A pallet truck's mast rail stands on a hollow cross beam. The load leans the mast toward the forks and presses the rail's rear flange down onto the beam's top wall, between its webs. This part leads that force into the beam's rear web.

Sizes in mm, y from the beam's front face toward the forks, z from the floor:
- Beam: y 0 to 160, z 25 to 105, walls 10, outer corners R15.
- Rail: 55 wide, on the beam's top; rear flange face at y = 135. The two parts behind it stand flush with its sides, 15 apart.
- Lowered fork carriage: a bar with its front face at y = 160, from z = 150 upward. The fork heels begin at y = 180. Neither may touch.
- Force: 41 kN in each rear flange, shared by two of these parts; it comes and goes with every lift.
- 800 a year, in a painted, welded frame.

The force has to get round the beam's corner without meeting the carriage. I cut a flat rib from 20 mm S355 plate by laser, which at 800 a year needs no tool, and weld it on edge behind the flange.

It runs up the rail from z = 105 to 300, and the weld picks up the force over the lower 175 mm. Beside the lowered bar it reaches only to y = 156, 4 clear. Below z = 140 there is room under the bar, so the rib hooks over the beam's R15 corner and down the rear web to z = 50. The hook stands out 14, to y = 174, and clears the fork heels by 6. In plain compression its section carries 20.5 kN / (14 x 20) = 73 MPa. But the force leaves by the hook's inner face, 7 off its middle. Taken alone, the hook then bends with 20.5 kN x 7 / (20 x 14 x 14 / 6) = 220 MPa, which makes 293 MPa in all. That is under the 345 MPa yield of 20 mm S355, but too much for a welded edge that is loaded with every lift. The beam's corner and the weld to the web relieve the hook; by how much, I haven't worked out. So its fatigue life isn't shown, and the corner must be calculated together with its welds before the rib is made.

The top tapers to 6 mm, with a large radius, so that the stiffness doesn't end abruptly on the rail.

A square edge along the rail can't be welded properly: outside, the rib is flush with the flange and leaves no ledge for a fillet, and the 15 between the two ribs is too narrow for the torch. So that edge has a bevel of 8 x 45° on the rib's outer face, from z = 105 to 280. The filled bevel carries 20.5 kN / (8 x 175) = 15 MPa. It makes a left and a right rib, 400 a year of each. Both start as the same laser-cut blank, and the bevel is milled on one face or the other. The model shows one of them; the other is its mirror image.

The model, in CadQuery:

```python
"""Rail rib. Behind the mast rail's flange, and over the beam's corner. Drawn flat: x is the brief's y, y is its z (height from the floor), and the thickness lies along z. The upper face is the outer one; the rib at the flange's other side is the mirror image."""

import cadquery as cq

BEAM_Z = 25
BEAM_H = 80
BEAM_W = 160
BOX_R = 15
BEAM_TOP = BEAM_Z + BEAM_H
RAIL_D = 135
RAIL_RIB_T, RAIL_RIB_TOP, RAIL_RIB_LOW, RAIL_RIB_HOOK = 20, 300, 50, 14  # two ribs lead each rear flange into the beam's rear web
RAIL_RIB_BEVEL, RAIL_RIB_BEVEL_TOP = 8, 280  # for the weld to the rail, which is reached from outside only
BAR_Y = 160
BAR_LOW = 150


def outline(*corners):
    """A plate through corners (x, y) or (x, y, radius)."""
    plate = cq.Workplane("XY").polyline([c[:2] for c in corners]).close().extrude(RAIL_RIB_T)
    for x, y, radius in (c for c in corners if len(c) > 2):
        plate = plate.edges(cq.selectors.NearestToPointSelector((x, y, RAIL_RIB_T / 2))).fillet(radius)
    return plate


clear, hook = BAR_Y - 4, BEAM_W + RAIL_RIB_HOOK
rib = outline(
    (RAIL_D, BEAM_TOP),
    (BEAM_W, BEAM_TOP, BOX_R),
    (BEAM_W, RAIL_RIB_LOW),
    (hook, RAIL_RIB_LOW, 6),
    (hook, BEAM_TOP + 10, 20),
    (clear, BAR_LOW - 10, 20),
    (clear, RAIL_RIB_TOP - 80, 100),
    (RAIL_D + 6, RAIL_RIB_TOP),
    (RAIL_D, RAIL_RIB_TOP),
)
bevel = (
    cq.Workplane("XZ", origin=(0, BEAM_TOP, 0))
    .polyline([(RAIL_D, RAIL_RIB_T), (RAIL_D + RAIL_RIB_BEVEL, RAIL_RIB_T), (RAIL_D, RAIL_RIB_T - RAIL_RIB_BEVEL)])
    .close()
    .extrude(-(RAIL_RIB_BEVEL_TOP - BEAM_TOP))
)

result = rib.cut(bevel)
```
